A charging contact sits on a nylon carrier, and its cable lug on the carrier's back. We need a small conductor through the nylon between them. An M4 screw passes through contact, conductor and lug, and a lock nut clamps them.

Measured from the contact's back face, the nylon is 6.5 mm thick. Its hole will be made to suit. The lug is tinned copper with a 4.3 mm hole in a ring 9 mm across, on a 6 mm² cable. It carries 20 A for hours at a time. Nylon creeps, so the clamping force must not pass through it at this joint. The air is dry. Needed: 300 pieces a year.

If the nylon were clamped, it would creep, and the joint would loosen and heat up. So the conductor is a sleeve slightly longer than the nylon is thick: 6.8 mm against 6.5 mm. The lug then bears on metal, 0.3 mm clear of the plastic.

It is turned from free-cutting brass C360 and tinned, to suit the lug. The 4.2 mm bore slides over the M4 screw. The outside is 7 mm, which stays within the lug's 9 mm ring.

The ring section is 0.785 x (7² - 4.2²) = 24.6 mm², four times the cable's copper section. That makes up for brass conducting less well. Both end faces are cut square, since they carry current and clamp load. A 0.2 mm chamfer at one end eases the sleeve into its hole.

The model, in build123d:

```python
"""Contact post. Carries the current from contact to lug, so that no plastic lies in that clamp. z = 0 is the lug's end; the chamfered end meets the contact's back face."""

from build123d import *

CHARGE_BLOCK = (160, 76, 13)
CHARGE_FLOOR = 5.5
CONTACT_SUNK = 1
POST_D = 7
POST_BORE = 4.2
POST_PROUD = 0.3
POST_L = CHARGE_BLOCK[2] - CHARGE_FLOOR - CONTACT_SUNK + POST_PROUD
CONTACT_POST = ([(POST_D, 0), (POST_D, POST_L, 0.2)], [(POST_BORE, 0), (POST_BORE, POST_L)])


def broken(profile):
    """A turned profile of (diameter, place) or (diameter, place, chamfer), as plain corners (radius, place)."""
    corners, out = [Vector(p[0] / 2, p[1]) for p in profile], []
    for k, (point, given) in enumerate(zip(corners, profile)):
        ways = [(corners[(k + step) % len(corners)] - point).normalized() * given[2] for step in (-1, 1)] if len(given) > 2 else [Vector()]
        out += [((point + way).X, (point + way).Y) for way in ways]
    return out


def turned(profile):
    """Half section about z, to be revolved."""
    return Face(Wire.make_polygon([(r, 0, z) for r, z in broken(profile)]))


def revolved(outside, inside):
    """A turned piece from its outer and inner profile, both listed with z rising."""
    with BuildPart() as piece:
        revolve(turned(outside + inside[::-1]), Axis.Z)
    return piece.part


result = revolved(*CONTACT_POST)
```
